- An access cover for the hollow elbow of a robot arm, through which the harness is reached.
- All heights are from the elbow's seat, z = 0.
- Elbow: a round recess Ø87.2, its rim at z = 8.5. In the seat are a central opening Ø42 and three M3 threads on a 54 mm circle, 120° apart.
- Seal: a foam ring on the seat, Ø79 to Ø87, 1.5 mm thick, to be squeezed to 1 mm.
- A trim disc, Ø63.4 and 8 mm deep, drops into the cover's outer face, sits flush and hides the screws.
- Splashes, wiping and knocks; no working load.
- Must come off with hand tools.
- 1,200 a year.

Two things must happen at once: the foam has to close to exactly 1 mm, and the screws need a firm stop. So the skirt ends 1 mm above the seat, while three pads under the floor reach the seat itself. Tightening the screws brings the pads down and can't crush the foam further.

The cover is an ABS injection moulding. Its skirt is 87 mm across, 0.1 mm clear of the recess all round, and about 2.1 mm thick. The floor is 2.5 mm thick. Above it lies a pocket 64 mm across and 8 mm deep, which leaves 0.3 mm round the trim disc. The top stands 11 mm above the seat, and its edge slopes down to the elbow's rim.

With only 0.1 mm of play, a gate mark on the skirt would jam. A small flat there leaves 0.55 mm to the recess's wall, and the mark is hidden once the cover is in.

The part in FreeCAD (millimetres):

```python
"""Elbow cover. The elbow's seat lies at z = 42 here, and +Z points out of the elbow."""

import math

import FreeCAD as App
import Part
from FreeCAD import Vector

CLEARANCE = {2: 2.4, 2.5: 2.9, 3: 3.4, 6: 6.6}
CAP_WALL, CAP_DRAFT, CROWN, CAP_EDGE, RECESS, CAP_FLOOR, CAP_PAD, CAP_PAD_D = 2.2, 0.6, 2.5, 1.2, 8, 2.5, 0.5, 8
GASKET_GAP = 1
GATE_ROOM = 0.55  # between a gate's flat and the wall of the recess, for a vestige of 0.5
POST_PCD = 54
POST_ANGLES = (60, 180, 300)

ELBOW_TOP, ELBOW_DISC_R, ELBOW_COVER_R, ELBOW_RECESS_R = 53, 32, 43.5, 43.6
ELBOW_SEAT = ELBOW_TOP - RECESS - CAP_FLOOR - CAP_PAD


def sin(a):
    return math.sin(math.radians(a))


def cos(a):
    return math.cos(math.radians(a))


def polar(r, a):
    return r * cos(a), r * sin(a)


def outline(points):
    """The half section through points (r, z), to be turned about Z; a third number rounds that corner."""
    ends, arcs = [], []
    for k, (r, z, *radius) in enumerate(points):
        corner = Vector(r, 0, z)
        if not radius:
            ends.append((corner, corner))
            arcs.append(None)
            continue
        before, after = points[k - 1], points[(k + 1) % len(points)]
        u = (Vector(before[0], 0, before[1]) - corner).normalize()
        v = (Vector(after[0], 0, after[1]) - corner).normalize()
        half = u.getAngle(v) / 2
        reach = radius[0] / math.tan(half)
        start, end = corner + u * reach, corner + v * reach
        middle = corner + (u + v).normalize() * (radius[0] / math.sin(half) - radius[0])
        ends.append((start, end))
        arcs.append(Part.Arc(start, middle, end).toShape())
    edges = []
    for k, arc in enumerate(arcs):
        if arc:
            edges.append(arc)
        edges.append(Part.LineSegment(ends[k][1], ends[(k + 1) % len(ends)][0]).toShape())
    return Part.Face(Part.Wire(edges))


def bolt_circle(pcd, angles, z):
    """Places on a circle."""
    return [Vector(*polar(pcd / 2, a), z) for a in angles]


def crown(top, disc_r, rim_r):
    """The half section's corners over a cap's end, from the outside over the recess to the inside, and their roundings."""
    floor, under, knee = top - RECESS, top - RECESS - CAP_FLOOR, disc_r + 3
    return [
        (rim_r, top - CROWN, CAP_EDGE),
        (knee, top, 6),
        (disc_r + 0.15, top, 0.4),
        (disc_r, floor),
        (0, floor),
        (0, under),
        (disc_r + CAP_WALL - 0.2, under),
        (disc_r + CAP_WALL, top - CAP_WALL - 0.4, 1),
        (rim_r - CAP_WALL, top - CROWN - CAP_WALL + 0.5, 1),
    ]


def cap_fixing(cap, top):
    """Pads and holes for the three screws in the floor of a cap's recess."""
    down = Vector(0, 0, -1)
    pads = [Part.makeCylinder(CAP_PAD_D / 2, CAP_FLOOR + CAP_PAD - 1, p, down)
            for p in bolt_circle(POST_PCD, POST_ANGLES, top - RECESS - 1)]
    holes = [Part.makeCylinder(CLEARANCE[3] / 2, 4, p, down)
             for p in bolt_circle(POST_PCD, POST_ANGLES, top - RECESS)]
    return cap.fuse(pads).removeSplitter().cut(holes)


def gate_flat(cap, r, foot):
    """The flat for the gate, on the -X side of a skirt that stands in a recess of radius r."""
    block = Part.makeBox(1, r, 3 * RECESS, Vector(-1, -r / 2, -3 * RECESS / 2))
    block.rotate(Vector(0, 0, 0), Vector(0, 1, 0), CAP_DRAFT)
    block.translate(Vector(GATE_ROOM - r, 0, foot))
    return cap.cut(block)


ELBOW_SKIRT = ELBOW_SEAT + GASKET_GAP

rim = ELBOW_COVER_R - 0.15
section = outline([
    (ELBOW_COVER_R, ELBOW_SKIRT),
    *crown(ELBOW_TOP, ELBOW_DISC_R, rim),
    (ELBOW_COVER_R - CAP_WALL + 0.1, ELBOW_SKIRT),
])
part = section.revolve(Vector(0, 0, 0), Vector(0, 0, 1), 360)
part = cap_fixing(part, ELBOW_TOP)
part = gate_flat(part, ELBOW_RECESS_R, ELBOW_SKIRT)

result = part.removeSplitter()
Part.show(result)
```
